Two of these go into every load binder, 100,000 a year, each joining the eye of a tension screw to the eye of a chain hook so that the hook can swing into line with the lashing. The screw's eye is a round ring of 17 mm bar with a 21 mm hole; the hook's eye is 46 mm across and 12 mm thick, with a 22 mm hole. Neither eye can be opened, and the connection must never come undone in use. It carries 38 kN at the driver's hardest pull and 48 kN at proof load, in rain and road salt.

Both eyes are closed rings, so the link has to be closed through them. I bend it from 14 mm round bar like a chain link, thread both eyes on while it is open, then close it and flash butt weld it. The joint lies in the middle of a straight side, away from the bends, and is trimmed flush.

The bar leaves 7 mm of play in the smaller eye. Inside, the link is 22 mm wide, which clears the 17 mm ring, and 60 mm long. With 17 and 12 mm of eye in it, 31 mm is left for swinging.

Two legs of 154 mm² carry 123 MPa at 38 kN and 156 MPa at proof load. The round ends also bend locally, so I use the boron steel 23MnB4 and harden it after welding, together with hook and screw. The proof load then checks weld and bends.

The model, in FreeCAD:

```python
"""Link. Closed and flash butt welded in the middle of one straight; the weld is trimmed flush."""

import FreeCAD as App
import Part
from FreeCAD import Vector

LINK_BAR, LINK_R, LINK_STRAIGHT = 14, 18, 38

straights = [
    Part.makeCylinder(LINK_BAR / 2, LINK_STRAIGHT, Vector(-LINK_STRAIGHT / 2, y, 0), Vector(1, 0, 0))
    for y in (LINK_R, -LINK_R)
]

section = Part.Face(
    Part.Wire(Part.makeCircle(LINK_BAR / 2, Vector(LINK_STRAIGHT / 2, LINK_R, 0), Vector(1, 0, 0)))
)
bend = section.revolve(Vector(LINK_STRAIGHT / 2, 0, 0), Vector(0, 0, -1), 180)

link = bend.multiFuse(straights + [bend.mirror(Vector(0, 0, 0), Vector(1, 0, 0))])

result = link
Part.show(result)
```
